A machine's table and its portal stand on their own feet and must be tied together near the floor, once on each side: 50 ties a year. Measure from the table leg's side face and the floor. The leg is a hollow section with corners of 8 mm radius. The portal's column starts 97 mm away and carries a lug with two M10 threads, 45 mm from the leg, at heights of 480 and 530. The lug's outer face lies 20 mm inside the leg's outer face, and packers fill the gap in front of it. The floor may put the two frames 5 mm out in height. A pusher on the table loads each tie with up to 1 kN toward or away from the column. The guard fence needs three M8 places on the same upright line, at 330, 380 and 430.

The tie is a flat plate, laser cut from 8 mm S235 and welded by its long edge to the leg. It stands 8 mm inside the leg's outer face, so that edge meets the flat of the leg and not its rounded corner. That leaves 4 mm in front of the lug for the packer.

It is 280 mm high, enough for both bolts and the fence's three holes, and the weld is far longer than 1 kN asks. At 80 mm wide it ends 17 mm short of the column.

The bolt holes are upright slots, 11 mm wide with 5 mm of travel up and down, for the floor's error. Along the pusher's direction they are only a bolt's clearance wide, because that is the way the tie has to hold.

CAD program (CadQuery, mm):

```python
"""Lower tie. The leg's side face is at x = -320, and the column lies toward +x; z = 0 is the floor, and y = 0 the middle of the plate's thickness."""

import cadquery as cq

CLEAR = {4: 4.5, 5: 5.5, 6: 6.6, 8: 9, 10: 11, 12: 13.5, 14: 16, 16: 17.5}  # screw: its clearance hole
TIE_T = 8
LOWER_TIE_BOLTS = [(-275, 480), (-275, 530)]
LEG_X = (-3092, -360)
LEG_W = 80

leg, x = LEG_X[1] + LEG_W / 2, LOWER_TIE_BOLTS[0][0]

result = (
    cq.Workplane("XY", origin=(leg, 0, 300))
    .box(x + 35 - leg, TIE_T, 280, centered=(False, True, False))
    .edges("|Y and >X")
    .fillet(10)
    .faces("<Y")
    .workplane(origin=(0, 0, 0))
    .pushPoints(LOWER_TIE_BOLTS)
    .slot2D(10 + CLEAR[10], CLEAR[10], 90)
    .cutThruAll()
    .pushPoints([(x, 330 + 50 * k) for k in range(3)])
    .hole(9)  # for the fence
)
```
